- One of two covers that together enclose the cable loop round a robot's pedestal.
- Datum: the robot's vertical axis and the floor face of its base.
- The base has a round seat of 492.9 mm radius from 112 mm up, with M6 threads at 125 mm height, at 8°, 55°, 105° and 152° from the front.
- Above, the turning column's rim is 495 mm in radius and starts at 578 mm. It must not touch.
- Cables and their clamps sweep out to about 480 mm radius.
- At the rear, the harness leaves to a connection panel, up to 320 mm high and from 157° on.
- The panel is already in place. Its side flanges stand 206 mm to each side of the middle, from 145 to 450 mm high, and their front edges are 456 mm behind the axis.
- Straps with M6 threads join the two covers at front and rear, 2° from each seam, at 470 and 550 mm.
- It must go on after the cables are laid, and come off for service.
- 800 a year.

The cables are in place before the cover goes on, so it can't be a closed ring. Each cover is half a cylinder, put on from the side. Pushed straight in, its rear edge would strike the panel's flange, so it slides in slantwise, from about 68° from the front, and passes the flange with 5 mm to spare. On the way, its rear edge comes to 457 mm from the axis (493 × sin 112°), inside the 480 mm that the cables sweep. So the robot must face straight forward whenever a cover goes on or comes off: the cables at the rear then lie further in.

It carries nothing but itself, so 2 mm DC01 sheet is enough. The flat blank, about 1,552 × 460 mm, is laser-cut with all its holes and then rolled to 495 mm outside radius. That lines up with the column's rim, and the inside, at 493 mm, just fits the base's seat.

It stands from 112 to 572 mm, which leaves 6 mm below the turning rim. A corner cut out at the rear, from 157° to the seam and up to 320 mm, lets the harness through.

Rolled sheet doesn't hold hole positions closely, so the holes are 7.5 mm for M6 screws. Each end stops 0.05° short of the seam, which leaves nearly 1 mm between the halves. The finish is black paint.

The model, in FreeCAD:

```python
"""Right drum half."""

import FreeCAD as App
import Part
from FreeCAD import Vector

X = Vector(1, 0, 0)
Y = Vector(0, 1, 0)
Z = Vector(0, 0, 1)
ORIGIN = Vector(0, 0, 0)

SKIRT_Z = 112
DRUM_R = 495
DRUM_T = 2
DRUM_TOP = 572
DRUM_SCREW_Z, DRUM_SCREW_ANGLES, DRUM_GAP, DRUM_HOLE = 125, (8, 55, 105, 152), 0.05, 7.5
DRUM_NOTCH = (157, 320)  # where the harness leaves: from this angle, up to this height
STRAP_ANGLE = 2
STRAP_Z = (470, 550)


def shell_sector(radius, thickness, start, end, z0, z1):
    base = Vector(0, 0, z0)
    outer = Part.makeCylinder(radius, z1 - z0, base, Z, end - start)
    inner = Part.makeCylinder(radius - thickness, z1 - z0, base, Z, end - start)
    return outer.cut(inner).rotated(ORIGIN, Z, start)


DRUM_HOLES = [*((a, DRUM_SCREW_Z) for a in DRUM_SCREW_ANGLES), *((a, z) for a in (STRAP_ANGLE, 180 - STRAP_ANGLE) for z in STRAP_Z)]


def make_left_drum_half():
    drum = shell_sector(DRUM_R, DRUM_T, DRUM_GAP, 180 - DRUM_GAP, SKIRT_Z, DRUM_TOP)
    drum = drum.cut(shell_sector(DRUM_R + 5, 15, DRUM_NOTCH[0], 181, 0, DRUM_NOTCH[1]))
    for a, z in DRUM_HOLES:
        hole = Part.makeCylinder(DRUM_HOLE / 2, 5, Vector(DRUM_R + 1, 0, z), -X)
        drum = drum.cut(hole.rotated(ORIGIN, Z, a))
    return drum


drum = make_left_drum_half().mirror(ORIGIN, Y)

result = drum
Part.show(result)
```
